The robot's head turns on one servo and nods on a second, and this part carries the second on the first. Datum: the centre of the turning servo's horn, z up, y back.

The horn is a 24 mm disc at z = 0 with four M3 threads on a 16 mm circle, at 45 degrees to the axes. Its 44 mm case lies 2 mm below, so stay above z = 0.

The nodding axis runs along x at y = -50, z = 32. That servo is 44 mm in diameter and reaches from x = -40, its back face, to x = -6, with the head beyond it. The back has four M3 threads, 8 mm deep, on a 30 mm circle, again at 45 degrees.

The head weighs about 2 kg and is centred on x = 0. Either servo can give 6 N m. Indoor use; 500 a year.

Two screw faces at right angles make this an angle bracket: a floor plate on the horn and an upright wall behind the nodding servo. The floor is 5 mm thick and widens from the horn toward the wall. It passes under the servo's body with 5 mm of air.

The wall is 4 mm thick and 24 mm wide at its foot, then swells to a 42 mm disc that backs the servo. Its loads are small. The head's 20 N, 42 mm from the wall, bends the foot with 0.8 N m, or 13 MPa; a full 6 N m of nodding torque acts in the wall's own plane and gives 16 MPa. The same torque from the turning servo twists the foot, with up to 6,000 / (0.3 × 24 × 4²) = 52 MPa of shear. 6061 is ample, so the dearer 7075 isn't needed.

I mill it from the solid. That keeps the two axes square without a bending tool or a check of each angle, and the corner between floor and wall needs no bend radius.

The part in build123d (millimetres):

```python
"""Neck bracket, drawn at its place in the robot: the centre of the turning servo's horn is at (0, 42, 1472)."""

import math
from build123d import *

NECK_Y, NECK_Z = 42, 1472  # yaw axis and its output face
NOD_Y, NOD_Z = -8, 1504  # pitch axis of the head


def sin(degrees):
    return math.sin(math.radians(degrees))


def cos(degrees):
    return math.cos(math.radians(degrees))


def polar(r, angle, centre=(0, 0)):
    return centre[0] + r * cos(angle), centre[1] + r * sin(angle)


def bolt_circle(pcd, count, start=0, centre=(0, 0)):
    return [polar(pcd / 2, start + 360 * k / count, centre) for k in range(count)]


CLEAR = {1.6: 1.8, 2: 2.4, 2.5: 2.9, 3: 3.4, 4: 4.5, 5: 5.5, 6: 6.6, 8: 9}  # clearance holes, ISO 273 medium
NECK_SERVO, NECK_MOUNT, NECK_HORN = (44, 34, 2), bolt_circle(30, 4, 45), bolt_circle(16, 4, 45)
HEAD_HALF = 4
WAYS = {"x": Vector(1, 0, 0), "y": Vector(0, 1, 0), "z": Vector(0, 0, 1)}


def spot(axis, level, u, v):
    return Vector({"x": (level, u, v), "y": (u, level, v), "z": (u, v, level)}[axis])


def disc(d, centre=(0, 0)):
    return [(*centre, d / 2)]


def sketch(axis, level, outline, grow=0.0):
    rings = [(u, v, r + grow) for u, v, r in outline]
    if len(rings) == 1:
        return Face(Wire.make_circle(rings[0][2], Plane(spot(axis, level, *rings[0][:2]), z_dir=WAYS[axis])))
    normals = [math.degrees(math.atan2(b[1] - a[1], b[0] - a[0]) - math.acos((a[2] - b[2]) / math.dist(a[:2], b[:2]))) for a, b in zip(rings, rings[1:] + rings[:1])]
    on, edges = lambda ring, angle: spot(axis, level, *polar(ring[2], angle, ring)), []
    for k, ring in enumerate(rings):
        way = math.copysign(1, ring[2])
        turn = way * ((way * (normals[k] - normals[k - 1]) + 1e-6) % 360)
        if ring[2] and abs(turn) > 0.01:
            edges.append(Edge.make_three_point_arc(on(ring, normals[k - 1]), on(ring, normals[k - 1] + turn / 2), on(ring, normals[k])))
        edges.append(Edge.make_line(on(ring, normals[k]), on(rings[(k + 1) % len(rings)], normals[k])))
    return Face(Wire(edges))


def pad(axis, a, b, *outlines, mode=Mode.ADD):
    """Extrudes outlines from level a to level b into the part being built."""
    extrude([sketch(axis, a, outline) for outline in outlines], amount=b - a, dir=WAYS[axis], mode=mode)


def pocket(axis, a, b, *outlines):
    pad(axis, a, b, *outlines, mode=Mode.SUBTRACT)


def holes(axis, a, b, d, centres):
    pocket(axis, a, b, *(disc(d, c) for c in centres))


NOD_BACK = -HEAD_HALF - sum(NECK_SERVO[1:])

top = NECK_Z + 5
with BuildPart() as bracket:
    pad("z", NECK_Z, top, [(NOD_BACK - 4, NOD_Y - 12, 0), (-24, NOD_Y - 8, 4), (0, NECK_Y, 14), (NOD_BACK - 4, NOD_Y + 12, 0)])
    pad("x", NOD_BACK - 4, NOD_BACK, [(NOD_Y - 12, top, 0), (NOD_Y + 12, top, 0), (NOD_Y, NOD_Z, 21)])
    holes("z", NECK_Z, top, CLEAR[3], [(x, NECK_Y + y) for x, y in NECK_HORN])
    holes("x", NOD_BACK - 4, NOD_BACK, CLEAR[3], [(NOD_Y + y, NOD_Z + z) for y, z in NECK_MOUNT])

result = bracket.part
```
